A handwheel moves a grinding slide through this screw, 300 of which are needed yearly. Datum is the inner face of the end plate, which travels with the slide.

Outward from it: the plate, 8 thick with a reamed 10 mm bore; 0.1 clearance; the handwheel's hub, 18 long, bore 10, driven by a 3 x 3 x 10 key at mid-hub; a 1.6 washer; an M8 locknut 9.2 high, with which the fitter sets the end play.

Inward: a fixed nut, M12 x 1.5 and 19 long. Its near face is 4 from the datum at one end of travel, where the screw itself must be the stop, and 49 at the other. The space behind the nut ends 75 from that near face. The push is up to 200 N, and abrasive dust is about.

I start from the stop. A collar 4 long, 18 across, bears on the inside of the plate and meets the nut's face just as the travel ends. The thread runs 72 on from the collar. At the far end of travel it still fills all 19 mm of nut and stands out 8; at the near end it stops 3 short of the space's end.

The journal is 9.96 in the 10 mm bore and ends at 24.5, which is 1.6 inside the hub's outer face. So the washer bears on the hub, not on the screw's shoulder, and the nut really does set the end play.

It is turned from C45 from both ends, the keyway milled 1.8 deep, and oiled. The load is slight: 200 N on the thinnest section, the 6.1 mm neck behind the M8 thread, is 7 MPa. The thread climbs at about 2.5 degrees, far below the friction angle, so the slide stays where it is left.

CAD program (CadQuery, mm):

```python
"""Feed screw."""

import cadquery as cq

PLAY = 0.04
BASE_Y = (-43, 130)
SADDLE_Y = (-72, 148)
FEED_M = 12
FEED_PITCH = 1.5
FEED = (-20, 25)
FEED_L = 72
JOURNAL_D = 10
END_T = 8
HANDWHEEL_HUB = 18
PITCH = {3: 0.5, 4: 0.7, 5: 0.8, 6: 1, 8: 1.25, 10: 1.5, 12: 1.75, 16: 2}


def thread(m, root, tip, pitch=None):
    """A threaded end with a relief at its shoulder and a chamfer at its tip."""
    p, way = pitch or PITCH[m], 1 if tip > root else -1
    core, start = m / 2 - 0.75 * p, root + way * max(2 * p, 2)
    return (
        cq.Workplane("XZ")
        .polyline([
            (0, root), (core, root), (core, start), (m / 2, start),
            (m / 2, tip - way * 0.75 * p), (core, tip), (0, tip),
        ])
        .close()
        .revolve(360, (0, 0, 0), (0, 1, 0))
    )


FEED_COLLAR = BASE_Y[0] - SADDLE_Y[0] - FEED[1]
FEED_COLLAR_D = 18
JOURNAL_END = END_T + HANDWHEEL_HUB - 1.5  # short of the hub's face: the lock nut sets the end play
FEED_ENDS = -FEED_COLLAR - FEED_L, JOURNAL_END + 15
KEY_W, KEY_L, KEY_DEEP, KEY_AT = 3, 10, 1.8, END_T + 9  # DIN 6885

keyway = (
    cq.Workplane("YZ", origin=(JOURNAL_D / 2 - KEY_DEEP, 0, KEY_AT))
    .slot2D(KEY_L, KEY_W, 90)
    .extrude(KEY_W)
)

screw = (
    cq.Workplane("XY")
    .circle(FEED_COLLAR_D / 2)
    .extrude(-FEED_COLLAR)
    .union(thread(FEED_M, -FEED_COLLAR, FEED_ENDS[0], FEED_PITCH))
    .union(cq.Workplane("XY").circle((JOURNAL_D - PLAY) / 2).extrude(JOURNAL_END))
    .union(thread(8, JOURNAL_END, FEED_ENDS[1]))
    .cut(keyway)
)

result = screw
```
